A date printer on our bag sealing machine has a hot type wheel that makes one turn for each bag. Its shaft joins the wheel in front to a clutch behind, and must keep the wheel's heat from the bearings. We expect the wheel to reach about 115 °C.

Distances are from the wheel's rear face, going back:

- Ahead of the face: the wheel, 18 mm wide, taken off by hand. A knob with an M4 x 15 stud and 2.5 mm of washers holds it.
- 0.2 to 12.2 mm: a fixed heater block with a 17 mm hole for the shaft.
- 26.5 to 70.5 mm: two 6201 bearings, 12 mm bore, inner rings turning, 24 mm spacer between.
- 70.5 to 115 mm: clutch rotor and a slotted disc that reports where the type stands, held by an M4 end screw.

Wheel, rotor and disc have 10 mm D bores with the flat 4 mm from the axis. The clutch passes 0.5 N m. Quantity: 800 a year.

Heat decides the material. Stainless 303 conducts about 16 W/m K, roughly a third of carbon steel. The shaft is turned from bar.

A 16 mm collar fills the space between wheel and front bearing. From 13.5 to 24.5 mm, just behind the heater, it is necked to 10 mm. This neck passes 16 x 78.5 mm² / 11 mm = 0.11 W/K, where the full collar would pass 0.29 W/K. The last 2 mm of collar stay full, as the bearing's shoulder.

The journal is 12.01 mm in diameter, a light press fit. Both ends are 9.97 mm and flatted. The flats face the same way, since the disc's slot has to stand at a known angle to the type. The rear end is 44 mm long, 0.5 mm less than rotor and disc together, so its screw clamps them. The front end stops 4 mm inside the wheel.

At 0.5 N m the flatted ends see less than 4 MPa of shear.

CAD program (FreeCAD, mm):

```python
"""Type shaft."""

import FreeCAD as App
import Part
from FreeCAD import Vector

SHEET = 1.5
TIGHT = 0.01
PLATE_T = 6
PLATE_REAR = SHEET + PLATE_T
BAND_Y = -32
WHEEL_W = 18
WHEEL_Y = BAND_Y + WHEEL_W / 2
TYPE_NECK = (10, 13.5, 11)  # diameter, start and length of the neck that keeps the wheel's heat from the bearings
COLLAR_D = 16
SEAT_L = 40
SEAT_SPIGOT = 4
END_D = 10
END_FLAT = 4
WHEEL_HUB_L = 14.5
CLUTCH_L = 43


def cylinder(d, z, length):
    return Part.makeCylinder(d / 2, length, Vector(0, 0, z))


def turn(z, *steps, lead=0):
    """Stacks (diameter, length) steps upward from z, with a lead-in chamfer at both ends."""
    z0 = z
    parts = []
    for d, length in steps:
        parts.append(cylinder(d, z, length))
        z += length
    shaft = parts[0].multiFuse(parts[1:]).removeSplitter()
    if lead:
        ends = [e for e in shaft.Edges if min(abs(e.CenterOfMass.z - z0), abs(e.CenterOfMass.z - z)) < 1e-4]
        shaft = shaft.makeChamfer(lead, ends)
    return shaft


def flat(z0, z1, x=END_FLAT):
    return Part.makeBox(5, 16, z1 - z0, Vector(x, -8, z0))


def spindle(tail):
    """From the wheel's shoulder rearward: collar, journal for two 6201, and a flatted end."""
    collar, journal, nose = PLATE_REAR - SEAT_SPIGOT - WHEEL_Y, SEAT_L + SEAT_SPIGOT, WHEEL_HUB_L - 0.5
    end = collar + journal + tail - 0.5
    shaft = turn(-nose, (END_D - 0.03, nose), (COLLAR_D, collar), (12 + TIGHT, journal), (END_D - 0.03, tail - 0.5), lead=0.5)
    shaft = shaft.cut(flat(-nose, 0))
    shaft = shaft.cut(flat(collar + journal, end))
    shaft = shaft.cut(cylinder(4, -nose, 12))
    return shaft.cut(cylinder(4, end - 12, 12))


d, start, length = TYPE_NECK
neck = cylinder(2 * COLLAR_D, start, length).cut(cylinder(d, start, length))

result = spindle(CLUTCH_L + SHEET).cut(neck)
Part.show(result)
```
